This is the last moving housing of a robot wrist: it swings between two fork cheeks whose inner faces lie 41 mm either side of the centre where the swing and tool axes cross, and it holds the tool's gearing in grease. On the right a trunnion enters with a 39.8 mm spigot, ending 33.5 mm from the centre, with six M6 screws on a 29 mm circle and two 8 mm dowels on a 26 mm one; on the left comes a shaft in a 52 x 7 mm bearing, 26 to 33 mm out, with a 52 x 4 mm seal outside it, and ahead a 60 mm reducer that reaches back to 34 mm and seats at 62 mm, with twelve M3 screws on a 69 mm circle. Two mitre gears, 48.5 mm across, mesh at the centre, and one is screwed to the left shaft from inside; swing torque peaks at 150 N m, water must stay out, and 1,200 are needed a year.

Mass at the wrist costs payload, so the body is aluminium, sand cast round a core and bored from three sides. It is a drum 82 mm across and 79 wide, which leaves 1.5 mm to each cheek, with a 78 mm nose for the reducer.

The gear room is bored to 50 mm, 0.75 mm clear of the mitres' tips. In the nose a 9 mm wall round the reducer carries the M3 threads, with a recess for an O-ring inside them.

The trunnion joint is the tight one. Six M6 screws at 13 kN hold 6 × 13 × 0.15 × 14.5 mm = 170 N m by friction, only a little above 150. Two dowels back them up, in full round holes reamed in one set-up to a position of 0.015 mm.

An 11 mm hole leads from the trunnion's seat to the gear room. Before the trunnion goes on, the left mitre's screw is put in and tightened through it. Two plugged ports fill and drain the grease.

The model, in CadQuery:

```python
"""Wrist body."""

import math
import cadquery as cq

DRAFT = 1.5  # degrees of draft
LEAD_IN, SLIP, GRIP = 0.5, 0.04, 0.01  # chamfer at a seat, play on a pilot, undersize of the bore round a bearing
THIN_SHIM = 0.5
PITCH = {3: 0.5, 6: 1}
MID_CORD, THIN_CORD = 1.5, 1
GROOVES = {MID_CORD: (2.1, 1.15), THIN_CORD: (1.4, 0.78)}  # width and depth of an O-ring's groove
PLUGS = {10: (1, 8)}  # DIN 906, by thread: pitch, length
CROSS_BEARING = (40, 52, 7)
TRACK = 39.8
WRIST_HALF = 39.5
WRIST_HUB = 41
WRIST_NOSE = (78, 62)
TRUNNION_PCD, TRUNNION_DOWEL, TRUNNION_DOWEL_PCD, TRUNNION_PILOT = 29, 8, 26, 6
MITRE_BACK = 33
MITRE_TOE = 16
MITRE_WAY = 50
PLANETARY_BODY = (60, 34, 76)
SEAL_COVER_PCD = 69


def polar(radius, angle):
    return radius * math.cos(math.radians(angle)), radius * math.sin(math.radians(angle))


def circle_of(count, pcd, start=0):
    return [polar(pcd / 2, start + 360 * k / count) for k in range(count)]


def corners(x, y):
    return [(x, y), (-x, y), (-x, -y), (x, -y)]


def drilled(d, depth, below=()):
    """A hole down from the origin with a drill point; below is the diameter and full depth of its pilot drilling."""
    profile = [(0, 0), (d / 2, 0), (d / 2, -depth)]
    if below:
        d, full = below
        profile += [(d / 2, -depth), (d / 2, -full)]
        depth = full
    profile.append((0, -depth - 0.3 * d))
    return cq.Workplane("XZ").polyline(profile).close().revolve(360, (0, 0, 0), (0, 1, 0)).val()


def reamed(d, depth):
    return drilled(d, depth, (d - 0.2, depth + 1.5))


def tapped(size, depth, pitch=None):
    pitch = pitch or PITCH[size]
    return drilled(size, depth, (size - pitch, depth + 3 * pitch))


def holes(plane, origin, spots, hole):
    """The same hole at each spot of a plane."""
    return (
        cq.Workplane(plane, origin=origin)
        .pushPoints(spots)
        .eachpoint(lambda loc: hole.moved(loc), useLocalCoordinates=True)
    )


PORT_START, PLUG_SUNK = 2, 1

TRUNNION_HOLES = circle_of(2, TRUNNION_PCD) + corners(*polar(TRUNNION_PCD / 2, 48))
TRUNNION_DOWELS = circle_of(2, TRUNNION_DOWEL_PCD, 90)
TRUNNION_END, TRUNNION_O_RING = WRIST_HALF - TRUNNION_PILOT, WRIST_HALF - 1.5
SEAL_COVER_HOLES = circle_of(12, SEAL_COVER_PCD, 15)
MITRE_SHOULDER, CROSS_SEAT = MITRE_BACK + THIN_SHIM, MITRE_BACK - CROSS_BEARING[2]

# Drafted hub along Y, with the nose along X
hub_end = WRIST_HUB - WRIST_HALF * math.tan(math.radians(DRAFT))
hub = (
    cq.Workplane("XY")
    .polyline([(0, -WRIST_HALF), (hub_end, -WRIST_HALF), (WRIST_HUB, 0), (hub_end, WRIST_HALF), (0, WRIST_HALF)])
    .close()
    .revolve(360, (0, 0, 0), (0, 1, 0))
)
nose = cq.Workplane("YZ").circle(WRIST_NOSE[0] / 2).extrude(WRIST_NOSE[1])
wrist = hub.union(nose)

# Bearing seat and mitre gear's way from +Y
seat = (CROSS_BEARING[1] - GRIP) / 2
cross_bore = (
    cq.Workplane("XY")
    .polyline([
        (0, WRIST_HALF), (seat + LEAD_IN, WRIST_HALF), (seat, WRIST_HALF - LEAD_IN), (seat, CROSS_SEAT),
        (MITRE_WAY / 2, CROSS_SEAT), (MITRE_WAY / 2, 6), (0, 6),
    ])
    .close()
    .revolve(360, (0, 0, 0), (0, 1, 0))
)

# Trunnion's pilot seat with its O-ring groove, and the way through, from -Y
pilot = (TRACK + SLIP) / 2
groove = TRACK / 2 + GROOVES[MID_CORD][1]
trunnion_bore = (
    cq.Workplane("XY")
    .polyline([
        (0, -WRIST_HALF), (pilot + LEAD_IN, -WRIST_HALF), (pilot, -WRIST_HALF + LEAD_IN),
        (pilot, -TRUNNION_O_RING), (groove, -TRUNNION_O_RING),
        (groove, -TRUNNION_O_RING + 2), (pilot, -TRUNNION_O_RING + 2),
        (pilot, -TRUNNION_END), (11 / 2, -TRUNNION_END), (11 / 2, -TRUNNION_END + 42), (0, -TRUNNION_END + 42),
    ])
    .close()
    .revolve(360, (0, 0, 0), (0, 1, 0))
)

# Sealed seat of the planetary gear and the steps behind it, from +X
body = PLANETARY_BODY[0] / 2
width, sunk = GROOVES[THIN_CORD]
mouth = WRIST_NOSE[1] - sunk
nose_bore = (
    cq.Workplane("XY")
    .polyline([
        (WRIST_NOSE[1], 0), (WRIST_NOSE[1], body + width), (mouth, body + width),
        (mouth, body + LEAD_IN), (mouth - LEAD_IN, body), (MITRE_SHOULDER, body),
        (MITRE_SHOULDER, MITRE_WAY / 2), (MITRE_TOE + 2.5, MITRE_WAY / 2),
        (MITRE_TOE + 2.5, (MITRE_WAY - 5) / 2), (MITRE_TOE - 2.5, (MITRE_WAY - 5) / 2),
        (MITRE_TOE - 2.5, 24 / 2), (MITRE_TOE - 7, 24 / 2), (MITRE_TOE - 7, 0),
    ])
    .close()
    .revolve(360, (0, 0, 0), (1, 0, 0))
)
wrist = wrist.cut(cross_bore).cut(trunnion_bore).cut(nose_bore)

# Screws and dowels
wrist = (
    wrist
    .cut(holes("XZ", (0, -TRUNNION_END, 0), TRUNNION_HOLES, tapped(6, 14)))
    .cut(holes("XZ", (0, -TRUNNION_END, 0), TRUNNION_DOWELS, reamed(TRUNNION_DOWEL, 14.5)))
    .cut(holes("YZ", (WRIST_NOSE[1], 0, 0), SEAL_COVER_HOLES, tapped(3, 8)))
)

# Plugged ports: one through the hub's back, one through the top of the nose
pitch, length = PLUGS[10]
hub_skin, nose_skin, inner = WRIST_HUB - 0.5, WRIST_NOSE[0] / 2, MITRE_WAY / 2 - 1
hub_port = (-hub_skin - PORT_START, MITRE_TOE, 0)
nose_port = (26, 0, nose_skin + PORT_START)
wrist = (
    wrist
    .cut(holes("ZY", hub_port, [(0, 0)], tapped(10, PORT_START + PLUG_SUNK + length + 2 * pitch, pitch)))
    .cut(holes("ZY", hub_port, [(0, 0)], drilled(10 - 2, PORT_START + hub_skin - inner)))
    .cut(holes("XY", nose_port, [(0, 0)], tapped(10, PORT_START + nose_skin - inner + 2 * pitch, pitch)))
)

result = wrist
```
